We need one top plate to close a small quadcopter's backbone and carry its electronics. Measured from the craft's middle, x forward, it lies on two spars, 6 mm wide, centred at y ±23, and ends before the plates that begin at x ±108. A power board above has M2 holes on a 30.5 mm square centred at x 52, and two 3.5 mm leads come up to it from below at y ±4.5. A screwdriver must reach an adjuster at (0, -13) from underneath. A receiver is taped on top between x -52.5 and -30.5. Below hangs a battery, 105 x 35 mm, centred at x -82, in straps 16 mm wide and 1 mm thick that go over the plate. In a hard landing the battery pulls with 43 N.

Glued to both spars, this plate works in shear, so thin sheet does the job. I use 1.5 mm phenolic laminate, which insulates under the power board, and rout it in one setting.

It measures 215 x 52 mm. That covers the spars to their outer faces and leaves 0.5 mm to the plate at each end. The strap slots are 18.4 x 2.4 mm, at x -62 and -96. The first pair just clears the receiver, and both lie over the battery. At y ±18.5 the straps run straight down the battery's sides, and the slots stop 0.3 mm short of the spars.

A 24 mm window under the power board lets the two leads rise with room to bend, and a second one lies at x 88. The board's holes are 2.2 mm, and the adjuster gets a 5 mm hole for the driver.

The model, in CadQuery:

```python
"""Keel plate."""

import cadquery as cq

SIDES = (-1, 1)
ROTOR_X = 158
PLATE = 1.5
M2_HOLE = 2.2
END_PLATE_W = 100
PAN_R = 3
HEAD_HOLE = 5
SPAR_Y = 23
SPAR_W = 6
KEEL_HALF = ROTOR_X - END_PLATE_W / 2 - 0.5
KEEL_WINDOW_D, KEEL_WINDOW_XS = 24, (52, 88)  # the main lead rises through the first
BATTERY_W = 35
STRAP_XS, STRAP_W, STRAP_T, STRAP_SLOT = (-62, -96), 16, 1, 2.4
PDB_X = KEEL_WINDOW_XS[0]
PDB_HOLES = 30.5
TRIMMER_AT = (0, -13)


def mirrored(x, y):
    return [(a * x, b * y) for a in SIDES for b in SIDES]


PDB_SPOTS = [(PDB_X + x, y) for x, y in mirrored(PDB_HOLES / 2, PDB_HOLES / 2)]

plate = (
    cq.Workplane("XY")
    .rect(2 * KEEL_HALF, 2 * SPAR_Y + SPAR_W)
    .extrude(PLATE)
    .edges("|Z")
    .fillet(PAN_R)
    .faces(">Z")
    .workplane(origin=(0, 0, 0))
    .pushPoints(PDB_SPOTS)
    .hole(M2_HOLE)
    .pushPoints([TRIMMER_AT])
    .hole(HEAD_HOLE)
    .pushPoints([(x, side * (BATTERY_W / 2 + STRAP_T)) for x in STRAP_XS for side in SIDES])
    .slot2D(STRAP_W + STRAP_SLOT, STRAP_SLOT)
    .cutThruAll()
    .pushPoints([(x, 0) for x in KEEL_WINDOW_XS])
    .hole(KEEL_WINDOW_D)
)

result = plate
```
